We need a spacer that holds one edge of a removable side cover off a cart's main beam. The cover is 3 mm sheet and weighs about 9 kg; people will lean on it and kick it.

Take the beam web's lower edge and the vertical line of the cover screws as datum. The web is a flat plate 15 thick and 480 high, and the cover's inner face stands 30 from it. Flanges are already welded along the web's top and bottom edges, and stand 48 and 15 out from its face. Two M8 screws come through the cover at heights 30 and 445, and reach 9 behind it.

To one side, the cover begins to slope away 50 from the screw line. To the other, a round stub of 65 diameter stands out of the web, centred 80 away at height 380. The beam is a closed box here, and water must stay out of it. The cart works in a dripping tunnel. 80 a year.

A solid bar does this with the fewest steps: 40 x 30 flat bar in S235, sawn to length and welded to the web. Its 30 is exactly the gap to the cover, so nothing needs machining to depth. At 480, the full height of the web, it would have no play between the flanges, and its square ends would foul their welds. So it is 450 long and set 15 above the lower flange, which leaves 15 free at each end. It backs the cover all the way between the screws, and reaches 15 below the lower one and 20 above the upper one.

At 40 wide it keeps 20 each side of the screw line. That clears the stub by 27 and stops 30 short of the slope.

The two M8 threads are blind, 14 deep, which takes the 9 of screw. The drill's point ends 20 in and leaves 10 of metal, so the box beam isn't pierced. They are tapped after welding, when the bar can no longer move or pull the holes out of line with the cover.

The part in OpenSCAD (millimetres):

```openscad
/*
End post.

x runs along the beam from the screw line, y up from the floor, and z out from the web's face.
The web's lower edge is at y = 110, so the screws' heights of 30 and 445 are 140 and 555 here.
*/

$fn = 96;

HALF_W = 650;
SHEET = 3;
WEB_T = 15;
WEB_X = [527, 602];
WEB_Z = [110, 590];
BEAM_OUT = WEB_X[1] + WEB_T;
POST_THREAD = 14;
END_POST_W = 40;
WELD_ROOM = 15;  // left free at each end, for the welds between web and flanges
END_POST_D = HALF_W - SHEET - BEAM_OUT;
SKIRT_SCREW_Z = [140, 555];
PITCH = [[4, 0.7], [5, 0.8], [6, 1], [8, 1.25], [10, 1.5], [12, 1.75], [16, 2], [20, 2.5], [24, 3]];
eps = 0.01;

function drill_depth(d, depth) = depth + 3 * lookup(d, PITCH);

module block(x0, x1, y0, y1, z0, z1) {
    translate([x0, y0, z0])
        cube([x1 - x0, y1 - y0, z1 - z0]);
}

// Blind tapped holes that run down the places' z, with the drill's point below.
module tap_blind(places, d, depth) {
    r = (d - lookup(d, PITCH)) / 2;
    low = drill_depth(d, depth);
    for (p = places)
        translate(p)
            rotate_extrude()
                polygon([
                    [0, eps], [0, -low - 0.6 * r], [r, -low],
                    [r, -depth], [d / 2, -depth], [d / 2, eps]
                ]);
}

END_POST_HOLES = [for (z = SKIRT_SCREW_Z) [0, z]];

module post(width, depth, holes) {
    difference() {
        block(-width / 2, width / 2, WEB_Z[0] + WELD_ROOM, WEB_Z[1] - WELD_ROOM, 0, depth);
        tap_blind([for (h = holes) [h[0], h[1], depth]], 8, POST_THREAD);
    }
}

post(END_POST_W, END_POST_D, END_POST_HOLES);
```
